Where a robot's arm link turns against its joint, a narrow gap must be kept shut against dust, oil mist and splashes. The ring that does this sits in a rebate of the link, 78 mm inside and 87 mm outside diameter and 2.5 mm deep. Opposite, a smooth chromed face runs across the gap, 3 mm from the rebate's floor. The two turn against each other at up to 180°/s, a full turn each way, and drag must stay low. Gear grease may reach the ring. Each robot has two such seams, so 1,600 rings are needed a year.

The seal has to touch a moving face lightly and allow for small errors in the gap, so I use a thin axial lip and not a squeezed cord. NBR withstands oil and grease, and a simple mould gives the V-shaped section in one piece.

A flat back, 1.2 mm thick, fills the rebate's floor from 78 to 87 mm and gives a broad face for bonding. The lip springs from its inner edge and leans outward. Free, its tip stands 3.5 mm from the floor; the running face at 3 mm bends it back by 0.5 mm, which supplies the contact force.

The V opens outward, so water that gets into the gap presses the lip onto the face. At a diameter of about 85 mm the lip slides at 3.14 × 0.0425 = 0.13 m/s, slow enough for a greased rubber lip.

The part in CadQuery (millimetres):

```python
"""Medium seam seal, drawn free. Z runs along the joint's axis toward the link: the chromed face of the joint's band lies at z = 12 and the rebate's floor at z = 15, so the lip points down."""

import cadquery as cq

SEAM = 0.5  # running gap between a band and the link beside it
BAND_FLANGE, BAND_ROOM = 1, 0.5  # a band's flange covers the gear's screws, and the seam's seal runs on it
SEAM_WIDTH, SEAM_DEPTH, SEAM_BACK, SEAM_LIP, SEAM_PRESS = 4.5, 2.5, 1.2, 0.8, 0.5  # the seal in a rebate of the link, its lip, and how far the band bends that back

body_d, gear_t, screw = 76, 5, 3  # gear
carrier_t = 2.5  # cartridge

band = carrier_t + gear_t + screw + BAND_ROOM + BAND_FLANGE
link_face = band + SEAM
pocket_d = body_d + 2
seam_d = pocket_d + 2 * SEAM_WIDTH
seam_floor = link_face + SEAM_DEPTH

back, tip, hinge = seam_floor - SEAM_BACK, band - SEAM_PRESS, pocket_d + 2 * SEAM_BACK

# A half section as (diameter, z)
corners = [
    (pocket_d, seam_floor),
    (seam_d, seam_floor),
    (seam_d, back),
    (hinge, back),
    (hinge, back - 0.25),
    (seam_d - 1, tip + SEAM_LIP),
    (seam_d - 1 - SEAM_LIP, tip),
    (pocket_d, back - 0.7),
]

result = (
    cq.Workplane("XZ")
    .polyline([(d / 2, z) for d, z in corners])
    .close()
    .revolve(360, (0, 0), (0, 1))
)
```
